The upright nose of an outdoor patrol robot brushes gates, hedges and parked trolleys. A guard across the nose, above the headlamps, should take the scuffs instead of the paint.

Requirements:
- It lies on a flat, painted aluminium panel. The free area is 504 mm wide and 70 mm high, between the lamps below and a bend above.
- The panel behind it should not be pierced, because electronics sit inside.
- It must keep its colour and toughness through years of sun and rain.
- Scratches should not catch the eye.
- It carries no load beyond rubbing and light knocks.
- 200 a year, with little money for tools.

A guard of one section across the whole nose suits an extrusion: the die is cheap, and each piece is only sawn to length. I choose ASA because it stands sunlight better than ABS and needs no paint, so a scratch shows the same colour beneath.

The strip is 496 mm long and 67.2 mm high, which leaves a small margin inside the flat area. Six ribs at a pitch of 11.2 mm stand 5.5 mm off the panel over a 2.5 mm base. Things rub on the rib tops, and the grooves between them break up the marks. The tips have 2 mm radii, so they do not snag.

The back is flat over its whole area, for acrylic tape. That gives a wide bond and leaves the panel behind it unpierced.

The part in build123d (millimetres):

```python
"""Nose strip."""

from build123d import *

ADD = Mode.ADD
RIB_PITCH, RIB_BASE, RIB_HIGH = 11.2, 2.5, 5.5
NOSE_STRIP = 496
NOSE_RIBS = 6


def outline(points):
    """A sketch through (x, y) or (x, y, corner radius)."""
    with BuildSketch() as sketch:
        Polygon(*[p[:2] for p in points], align=None)
        for x, y, r in (p for p in points if len(p) > 2 and p[2]):
            fillet(sketch.vertices().sort_by_distance((x, y, 0))[0], r)
    return sketch.sketch


def prism(shape, z0, z1, mode=ADD, on=Plane.XY):
    sketch = outline(shape) if isinstance(shape, list) else shape
    extrude(on.offset(z0) * sketch, z1 - z0, dir=on.z_dir, mode=mode)


def ribbed(count):
    """The section of a ribbed strip, its back on y = 0."""
    points = [(count * RIB_PITCH, 0), (0, 0), (0, RIB_BASE)]
    for x in (i * RIB_PITCH for i in range(count)):
        points += [(x + 1, RIB_BASE), (x + 2, RIB_HIGH, 2), (x + RIB_PITCH - 2, RIB_HIGH, 2), (x + RIB_PITCH - 1, RIB_BASE)]
    return points + [(count * RIB_PITCH, RIB_BASE)]


with BuildPart() as p:
    prism(ribbed(NOSE_RIBS), -NOSE_STRIP / 2, NOSE_STRIP / 2, on=Plane.YZ)

result = p.part
```
